We need the lid over the camera and battery bay of a small unmanned aeroplane, 20 a year. Measure x aft, y from the middle and z up from the fuselage seam. The deck around it is flat at z 58 out to y 65, then falls in a quarter ellipse to about y 126 at z 0. The lid must continue that surface. Its opening runs from x 289 to 507, with a half width of 109 mm in front and 113 behind and corners of 15 mm radius. Under the edge lies a soft seal, squeezed from 1.5 mm to 1 mm, that pushes up with about 21 N in all. Four posts with M3 threads stand at x 301 and 495, y ±41, their tops at z 56.7. Air at 35 m/s can suck with 36 N. Expect sun and showers. The crew opens it before every flight.

The lid has to match a curved deck, so it is vacuum-formed from ABS over the deck's own shape and then routed out. At 1.3 mm thick it rests on the posts and lies flush at z 58.

The outline is 1 mm smaller than the opening all round: x 290 to 506, half widths 108 and 112 mm, corners of 14 mm radius. The gap lets it drop in without fitting by hand.

Seal and suction together lift with 57 N, about 14 N on each screw. The screws stand 194 mm apart lengthwise, and no fastener holds the sides between them. Both sides curve down to about z 40, and that bend stiffens the edge lengthwise. It does not keep the sheet from unrolling sideways: each side reaches about 69 mm out beyond the screws, and even if it were clamped there, 1.3 mm ABS (2200 N/mm²) would lift by 0.00076 x 69⁴ / (8 x 2200 x 0.183) = 5 mm under the suction alone. The seal can follow only 0.5 mm, so without ribs the sides would gape in flight and let showers in. Two ribs of 3 mm ABS, 15 mm deep in the middle and straight below, are therefore bonded across the underside at x 312 and 484 from y -95 to 95, clear of the posts and the seal. Seal and suction lift each rib end with about 10 N, on average 43 mm beyond the screws, which makes 430 Nmm. With 30 mm of the sheet a rib has 2240 mm⁴, so the edge lifts by 430 x 69 x (69 / 3 + 82 / 2) / (2200 x 2240) = 0.4 mm, and the seal follows it. Four 3.4 mm holes take the M3 screws, 11 mm in from the front and rear edges. Paint protects the sheet from the sun.

CAD program (build123d, mm):

```python
"""Nose hatch."""

import math
from bisect import bisect
from functools import cache
from build123d import *

RIM = 0.08  # half the bond line between two shells
CLEAR = {2.5: 2.7, 3: 3.4, 4: 4.5, 5: 5.5}  # clearance holes
LEFT, RIGHT = -1, 1
SIDES = (LEFT, RIGHT)
FUSELAGE = [
    (230, 64, 124, 58, 108),
    (330, 65, 126, 58, 113),
    (450, 65, 127, 58, 115),
    (900, 65, 127, 58, 115),
    (1215, 64, 119, 58, 115),
    (1290, 62, 114, 58, 118),
    (1390, 57, 105, 58, 103),
    (1490, 53, 94, 58, 75),
    (1620, 50, 78, 58, 48),
    (1706, 48, 67, 58, 34),
    (1782, 32, 55, 50, 20),
]
NOSE_X = FUSELAGE[0][0]
JOINT_X = 1215
TOP = 58
HALF_WIDTH = 127
FULLNESS = 2.6  # of the belly's section; 2 is an ellipse
WALL = 1.3
DRAFT = 3
FOOT = 8  # the forming tools run on so far past the rim
HATCHES = {
    "nose": (290, 506, 108, 112, 14),
    "tank": (570, 718, 102, 102, 18),
    "service": (730, 882, 86, 86, 18),
    "parachute": (896, 1164, 112, 106, 20),
    "avionics": (1246, 1468, 76, 60, 18),
}
SCREW_IN = 11  # from a hatch's edge to its screws
NARROW, WIDE = 41, 57  # half the spacing of hatch screws
HATCH_SCREWS = {
    "nose": [(HATCHES["nose"][0] + SCREW_IN, NARROW), (HATCHES["nose"][1] - SCREW_IN, NARROW)],
    "tank": [(HATCHES["tank"][0] + SCREW_IN, NARROW), (HATCHES["tank"][1] - SCREW_IN, WIDE)],
    "service": [(HATCHES["service"][0] + SCREW_IN, WIDE), (HATCHES["service"][1] - SCREW_IN, NARROW)],
    "avionics": [(HATCHES["avionics"][0] + SCREW_IN, NARROW), (HATCHES["avionics"][1] - SCREW_IN, NARROW)],
}
WING_X, WING_Z, INCIDENCE = 555, 26, 1.3
ROOT_Y, KINK_Y, TIP_Y = 137, 895, 1430
CHORD, PANEL_Y = 341, ROOT_Y + 0.3
WING = dict(rows=[(PANEL_Y, 0, CHORD), (KINK_Y, 0, CHORD), (TIP_Y, 115, 215)], camber=0.03, skin=1)  # formed ABS skins on ribs
THICKNESS = 0.12
BLEND_Y, BLEND_FOOT, BLEND_R = HALF_WIDTH - 0.3, 5, 3
STRIKER_X = 913
RIBS, RIB = (312, 484), (3, 190, 15)  # bonded across the lid's underside: where; thickness, length, depth in the middle


def sin(angle):
    return math.sin(math.radians(angle))


def cos(angle):
    return math.cos(math.radians(angle))


def tan(angle):
    return math.tan(math.radians(angle))


def pairs(points):
    return [(x, side * y) for x, y in points for side in SIDES]


WING_FRAME = Location((WING_X, 0, WING_Z), (0, INCIDENCE, 0))


def station(x):
    """Flat, half width, top and depth at x, on smooth curves through the rows that never overshoot them."""
    rates = [[(v - u) / (b[0] - a[0]) for u, v in zip(a[1:], b[1:])] for a, b in zip(FUSELAGE, FUSELAGE[1:])]
    slopes = [rates[0], *([2 * p * q / (p + q) if p * q > 0 else 0 for p, q in zip(a, b)] for a, b in zip(rates, rates[1:])), rates[-1]]
    k = min(max(bisect([row[0] for row in FUSELAGE], x) - 1, 0), len(rates) - 1)
    h = FUSELAGE[k + 1][0] - FUSELAGE[k][0]
    t = (x - FUSELAGE[k][0]) / h
    return [(1 + 2 * t) * (1 - t) ** 2 * a + t * (1 - t) ** 2 * h * p + t * t * (3 - 2 * t) * b + t * t * (t - 1) * h * q
            for a, b, p, q in zip(FUSELAGE[k][1:], FUSELAGE[k + 1][1:], slopes[k], slopes[k + 1])]


def arch(x, sizes, way, inset=0.0, rim=0.0):
    """The upper (way 1) or lower (-1) outline at x, from the left seam to the right one."""
    flat, half, top, depth = sizes
    half, top, depth = half - inset, top - inset, depth - inset
    if way < 0:
        radius = lambda a: (abs(cos(a)) ** FULLNESS + abs(sin(a)) ** FULLNESS) ** (-1 / FULLNESS)
        shares = [(radius(a) * cos(a), radius(a) * sin(a)) for a in range(0, 181, 10)]
        points = [(x, -u * (half - v * depth * tan(DRAFT)), -rim - v * (depth - rim)) for u, v in shares]
        return [Edge.make_spline(points, parameters=list(range(len(points))))]
    shoulder = [(flat + (half - flat) * cos(a), rim + (top - rim) * sin(a)) for a in range(0, 91, 10)]
    left, right = [(x, -y, z) for y, z in shoulder], [(x, y, z) for y, z in shoulder[::-1]]
    return [Edge.make_spline(left, parameters=list(range(10))), Edge.make_line(left[-1], right[0]), Edge.make_spline(right, parameters=list(range(10)))]


def closed(edges, *corners):
    """The edges, closed by straight lines through the corners."""
    points = [edges[-1] @ 1, *corners, edges[0] @ 0]
    return Wire([*edges, *(Edge.make_line(a, b) for a, b in zip(points, points[1:]))])


def steps(start, end, step=16):
    count = max(round((end - start) / step), 2)
    return [start + (end - start) * k / count for k in range(count + 1)]


@cache
def outside(start, end, way):
    """The upper or lower half of the fuselage, solid."""
    return Solid.make_loft([closed(arch(x, station(x), way, rim=RIM)) for x in steps(start, end)])


@cache
def room(start, end, way, foot=FOOT):
    """What lies inside that half, running on past its rim and ends."""
    def section(x):
        half = station(x)[1] - WALL + foot * tan(DRAFT)
        return closed(arch(x, station(x), way, WALL), (x, half, -way * foot), (x, -half, -way * foot))
    return Solid.make_loft([section(x) for x in steps(start - FOOT, end + FOOT)])


def opening(sizes, grow=0.0):
    """The plan of a hatch, or with grow of its opening."""
    front, rear, a, b, radius = sizes
    with BuildSketch() as plan:
        Polygon((front - grow, -a - grow), (rear + grow, -b - grow), (rear + grow, b + grow), (front - grow, a + grow), align=None)
        fillet(plan.vertices(), radius + grow)
    return plan.sketch


def rib_at(surface, y):
    """Leading edge and chord at y."""
    rows = surface["rows"]
    k = min(max(bisect([row[0] for row in rows], y) - 1, 0), len(rows) - 2)
    t = (y - rows[k][0]) / (rows[k + 1][0] - rows[k][0])
    return [a + (b - a) * t for a, b in zip(rows[k][1:], rows[k + 1][1:])]


def naca(u, camber, way):
    """Height of a NACA four-digit section with its camber at 40 %, as a share of the chord."""
    half = 5 * THICKNESS * (0.2969 * math.sqrt(u) - 0.126 * u - 0.3516 * u ** 2 + 0.2843 * u ** 3 - 0.1036 * u ** 4)
    return camber * (1 - ((u - 0.4) / (0.4 if u < 0.4 else 0.6)) ** 2) + way * half


def foil(surface, y, way, grow=0.0, end=None):
    """Points along the inside of a skin, moved out by grow, from the nose to end."""
    lead, chord = rib_at(surface, y)
    last, points = (end - lead) / chord if end else 1, [Vector(lead - grow, y, 0)]
    for k in range(1, 25):
        u = last * (1 - cos(k * 5)) / 1.5
        slope = (naca(u + 1e-5, surface["camber"], way) - naca(u - 1e-5, surface["camber"], way)) / 2e-5
        normal = Vector(-slope, 0, 1).normalized() * way if k < 24 else Vector(0, 0, way)
        points.append(Vector(lead + u * chord, y, chord * naca(u, surface["camber"], way)) + normal * grow)
    return points


def curve(points):
    return Edge.make_spline(points, parameters=list(range(len(points))))


def hump(inset):
    """The wing's upper surface, drawn through the whole fuselage."""
    points = [(WING_FRAME * Pos(p.X, -HALF_WIDTH, p.Z)).position for p in foil(WING, ROOT_Y + 1, 1, WING["skin"] + RIM - inset)]
    nose, tail = points[0], points[-1] - Vector(inset, 0, -inset * 0.2)
    profile = closed([curve([*points[:-1], tail])], (tail.X + 1, -HALF_WIDTH, BLEND_FOOT), (nose.X - 1, -HALF_WIDTH, BLEND_FOOT))
    return Solid.extrude(Face(profile), (0, 2 * HALF_WIDTH, 0))


@cache
def blend(inset):
    """That surface where it runs into the deck."""
    half = BLEND_Y - inset
    with BuildPart() as shoulder:
        add(hump(inset))
        with BuildSketch(Plane.YZ.offset(WING_X - 10)):
            Polygon((-half, 0), (half, 0), (half - TOP * tan(DRAFT), TOP), (-half + TOP * tan(DRAFT), TOP), align=None)
        extrude(amount=CHORD + 20, mode=Mode.INTERSECT)
        fillet([edge for edge in shoulder.edges() if edge.center().Z > BLEND_FOOT + 1], BLEND_R - inset)
    return shoulder.part


def drill(place, d, depth):
    """A bore that reaches depth to each side of the place."""
    return place * Solid.make_cylinder(d / 2, 2 * depth, Plane.XY.offset(-depth))


FRONT = (NOSE_X, JOINT_X - RIM)
HATCH_HOLES = {name: [(Pos(x, y, TOP), CLEAR[3]) for x, y in pairs(points)] for name, points in HATCH_SCREWS.items()}
HATCH_HOLES["parachute"] = [(Pos(x, y, TOP), CLEAR[3]) for x, y in pairs([(STRIKER_X, NARROW)])]


def bores(holes):
    return [drill(place, d, 9) for place, d in holes]


@cache
def deck_room(foot=FOOT):
    return room(*FRONT, 1, foot) + blend(WALL)


@cache
def deck_shell():
    return outside(*FRONT, 1) + blend(0) - deck_room()


def cross_rib(x):
    """A flat rib under the lid. Its upper edge is drawn half way into the sheet, so that both make one solid."""
    thick, length, deep = RIB
    start = x - thick / 2
    with BuildPart() as rib:
        add(Solid.extrude(Face(closed(arch(start, station(start), 1, WALL / 2))), (thick, 0, 0)))
        with Locations((x, 0, TOP - WALL - deep)):
            Box(2 * thick, length, TOP, align=(Align.CENTER, Align.CENTER, Align.MIN), mode=Mode.INTERSECT)
    return rib.part


name = "nose"
shell = deck_shell()

with BuildPart() as lid:
    add(shell)
    extrude(opening(HATCHES[name]), 2 * TOP, mode=Mode.INTERSECT)
    add([cross_rib(x) for x in RIBS])
    add(bores(HATCH_HOLES[name]), mode=Mode.SUBTRACT)

result = lid.part
```
